This is the left hand of a small standing figure that serves as a kitchen flour shaker. It hangs from a dark sleeve and must read as a white fist with the thumb in front. The white must not wear off.

Datum: centre of the opening in the cuff's underside, z up, x forward, y away from the body.

- The opening is an ellipse, 17.2 mm along x and 7.6 mm along y, through a 1.8 mm wall. The sleeve is hollow above it.
- The sleeve's end is 22 mm deep along x and reaches 6.4 mm outward. The hand should look narrower than the sleeve.
- The jacket is an upright cylinder of 29.5 mm radius with its axis at y = -35.6. The hand must not touch it.
- The jacket's hem lies 13 mm below the cuff; the hand should end above it.
- Loads are light handling only.
- Yearly need: 100,000.

White that cannot wear off means white plastic right through, so the hand is its own polystyrene injection moulding, cemented into the cuff.

An elliptical tenon, 17 x 7.4 mm and 3 mm high, leaves 0.1 mm all round for cement. Because the ellipse is longer than it is wide, it also sets the hand's angle, save for a half turn: back to front the hand goes in too, still 0.2 mm clear of the jacket, so whoever cements it must see that the thumb is in front. The fist is 10 mm long and stands 0.5 mm in from the sleeve at front, back and outside. Its inner face begins 5.1 mm from the datum, 1 mm clear of the jacket, and its sides taper 3 degrees away from there.

A solid fist would sink as it cools, so it is cored from the wrist. The tenon keeps a 1.4 mm wall and the fist's end 1.8 mm. The thumb is a step about 4 mm wide at the front, next to the jacket, and the forefinger stands 0.6 mm lower than the other fingers.

CAD program (FreeCAD, mm):

```python
"""Left hand. A fist with its thumb in front. Origin: middle of the tenon, at the wrist."""

import FreeCAD as App
import Part
from FreeCAD import Vector
from math import atan2, cos, hypot, radians, sin, sqrt, tan

WALL = 1.8
DRAFT = 1
ROOT_R = 0.6  # in inside corners
ARMS_W = 84
SLEEVE_DEPTH = 22
SLEEVE_SIDE_R = 22
SLEEVE_CORNER_R = 6
SLEEVE_EDGE_Y = 30.5
HAND_H = 10
HAND_STEP = 0.5  # in from the cuff
HAND_TAPER = 3
KNUCKLE_R = 3.5
FINGER_W = 2  # the forefinger stands a little lower than the rest of the fist
FINGER_OUT = 0.6
FINGER_SLOPE = 30
THUMB_X = 6.5
THUMB_W = 4
THUMB_H = 8
THUMB_R = 0.7
THUMB_WEB = (0.5, 2)  # the step behind the thumb slopes between these depths under the cuff
TENON_Y = 35.6
TENON_L = 17
TENON_W = 7.4
TENON_H = 3
TENON_WALL = 1.4


def lean(length, angle=DRAFT):
    """How far a face at this angle runs out over this length."""
    return length * tan(radians(angle))


def ellipse(length_r, width_r, x, z):
    """Level ellipse, long along x."""
    edge = Part.Ellipse(Vector(0, 0, 0), length_r, width_r).toShape()
    return Part.Wire([edge.translated(Vector(x, 0, z))])


def sleeve_section(inset, inner_y):
    """Level section of the left sleeve from inner_y outward."""
    x = SLEEVE_DEPTH / 2 - inset
    side_r = SLEEVE_SIDE_R - inset
    corner_r = SLEEVE_CORNER_R - inset
    side_y = ARMS_W / 2 - SLEEVE_SIDE_R
    # the corner arcs touch the straight sides and the outer arc
    corner_x = x - corner_r
    corner_y = side_y + sqrt((side_r - corner_r) ** 2 - corner_x ** 2)
    angle = atan2(corner_y - side_y, corner_x)
    end_x = side_r * cos(angle)
    end_y = side_y + side_r * sin(angle)
    mid_x = corner_x + corner_r * cos(angle / 2)
    mid_y = corner_y + corner_r * sin(angle / 2)

    a, b = Vector(-x, inner_y, 0), Vector(x, inner_y, 0)
    c, d = Vector(x, corner_y, 0), Vector(end_x, end_y, 0)
    e, f = Vector(-end_x, end_y, 0), Vector(-x, corner_y, 0)
    return Part.Wire([
        Part.LineSegment(a, b).toShape(),
        Part.LineSegment(b, c).toShape(),
        Part.Arc(c, Vector(mid_x, mid_y, 0), d).toShape(),
        Part.Arc(d, Vector(0, side_y + side_r, 0), e).toShape(),
        Part.Arc(e, Vector(-mid_x, mid_y, 0), f).toShape(),
        Part.LineSegment(f, a).toShape(),
    ])


def hand_hollow():
    """The room that cores a hand out from the wrist."""
    length, width, depth = TENON_L - 2 * TENON_WALL, TENON_W - 2 * TENON_WALL, TENON_H + HAND_H - FINGER_OUT - WALL
    top = ellipse(length / 2, width / 2, 0, TENON_H)
    bottom = ellipse(length / 2 - TENON_WALL - lean(depth), width / 2 - lean(depth), -TENON_WALL, TENON_H - depth)
    hollow = Part.makeLoft([top, bottom], True, False)
    return hollow.makeFillet(ROOT_R, [min(hollow.Edges, key=lambda e: e.CenterOfMass.z)])


def fist(height):
    """The hand's plain body, hanging from the wrist."""
    inset = lean(height, HAND_TAPER)
    top = sleeve_section(HAND_STEP, SLEEVE_EDGE_Y).translated(Vector(0, -TENON_Y, 0))
    bottom = sleeve_section(HAND_STEP + inset, SLEEVE_EDGE_Y + inset).translated(Vector(0, -TENON_Y, -height))
    body = Part.makeLoft([top, bottom], True, True)
    edges = [e for e in body.Edges if all(abs(v.Z + height) < 1e-4 for v in e.Vertexes)]
    edges.sort(key=lambda e: e.CenterOfMass.y)
    return body.makeFillet(KNUCKLE_R, edges[1:])


# the long fist on the thumb's side of a sloping plane, the lower one on the other
slope_x = THUMB_X - FINGER_W
long_side = Part.Face(Part.makePolygon([
    Vector(slope_x + lean(HAND_H, FINGER_SLOPE), -SLEEVE_DEPTH, -2 * HAND_H),
    Vector(2 * SLEEVE_DEPTH, -SLEEVE_DEPTH, -2 * HAND_H),
    Vector(2 * SLEEVE_DEPTH, -SLEEVE_DEPTH, HAND_H),
    Vector(slope_x - lean(2 * HAND_H, FINGER_SLOPE), -SLEEVE_DEPTH, HAND_H),
    Vector(slope_x + lean(HAND_H, FINGER_SLOPE), -SLEEVE_DEPTH, -2 * HAND_H),
])).extrude(Vector(0, 2 * SLEEVE_DEPTH, 0))
hand = fist(HAND_H).common(long_side)
hand = hand.fuse(fist(HAND_H - FINGER_OUT).cut(long_side)).removeSplitter()

thumb_side = App.Placement(Vector(0, 0, 0), App.Rotation(Vector(1, 0, 0), 90 - HAND_TAPER))
thumb_y = TENON_Y - SLEEVE_EDGE_Y - THUMB_W - lean(HAND_H, HAND_TAPER)
behind_thumb = Part.Face(Part.makePolygon([
    Vector(THUMB_X, -HAND_H, thumb_y),
    Vector(SLEEVE_DEPTH / 2, -HAND_H, thumb_y),
    Vector(SLEEVE_DEPTH / 2, -THUMB_WEB[0], thumb_y),
    Vector(THUMB_X + lean(HAND_H), -THUMB_WEB[1], thumb_y),
    Vector(THUMB_X, -HAND_H, thumb_y),
])).extrude(Vector(0, 0, -SLEEVE_DEPTH))
hand = hand.cut(behind_thumb.transformed(thumb_side.toMatrix()))

under_thumb = Part.makeBox(SLEEVE_DEPTH, SLEEVE_DEPTH, HAND_H, Vector(THUMB_X, -SLEEVE_DEPTH / 2, -THUMB_H - HAND_H))
hand = hand.cut(under_thumb).removeSplitter()
tip_edges = [e for e in hand.Edges if all(abs(v.Z + THUMB_H) < 1e-4 for v in e.Vertexes)]
hand = hand.makeFillet(THUMB_R, [max(tip_edges, key=lambda e: e.CenterOfMass.x)])

tenon = Part.Face(ellipse(TENON_L / 2, TENON_W / 2, 0, 0)).extrude(Vector(0, 0, TENON_H))
hand = hand.fuse(tenon).removeSplitter()
hand = hand.cut(hand_hollow())

result = hand
Part.show(result)
```
